A range camera of 0.7 kg stands on the flat aluminium deck of an outdoor test vehicle and needs a pad that lifts its case a few millimetres above standing splash water. The case is 88 mm long and 84 mm wide. From its centre, two M4 threads, 10 mm deep, lie diagonally at (32, 30) and (-32, -30) mm; M4 × 16 screws come up through the 3 mm deck, with medium thread lock on their threads. Two leads, 3 and 5 mm thick, rise through a 14 mm hole in the deck at the centre. Slotted rails leave 254 mm of width free. The yearly need is five.

The pad is only squeezed between camera and deck, so a flat laser-cut sheet is enough. The screw length settles the thickness: 16 mm less 3 of deck and 5 of pad leaves 8 mm in a thread 10 deep, which holds well and doesn't bottom. So the sheet is 5 mm.

I choose bare aluminium sheet, 5052-H32. Against the wet aluminium deck it forms no galvanic pair, and after the laser it only needs deburring, above all round the hole for the leads. The two screw holes are 4.5 mm, and a 14 mm hole in the middle continues the deck's lead way.

Acrylic would be lighter, 99 g instead of 223, and leave the laser with smooth edges. But it has one weak spot here: liquid thread lock can crack it, most easily at laser-cut edges, which keep some tension, and the screws carry it through both holes. It does aluminium no harm, so both M4 screws go in with their thread lock.

The plate measures 145 × 116 mm with 4 mm corner radii. It shows as a border round the case and stays well between the rails.

The model, in CadQuery:

```python
"""Ranger plate."""

import cadquery as cq

SIDES = (-1, 1)  # signs for the two sides of the centre
CLEAR = {2.5: 2.9, 3: 3.4, 4: 4.5, 5: 5.5, 6: 6.6, 8: 9, 10: 10.5}  # ISO 273 clearance holes
RANGER = (88, 84, 112)
RANGER_PLATE = (145, 116, 5)  # aluminium: the screws' thread lock can crack acrylic


def unit_feet(size):
    """The two tapped holes under an electronic unit."""
    return [(s * (size[0] / 2 - 12), s * (size[1] / 2 - 12)) for s in SIDES]


def make_ranger_plate():
    length, width, t = RANGER_PLATE
    return (
        cq.Workplane("XY")
        .box(length, width, t, centered=(True, True, False))
        .edges("|Z")
        .fillet(4)
        .faces(">Z")
        .workplane(origin=(0, 0, t))
        .pushPoints(unit_feet(RANGER))
        .hole(CLEAR[4])
        .faces(">Z")
        .workplane(origin=(0, 0, t))
        .hole(14)
    )


result = make_ranger_plate()
```
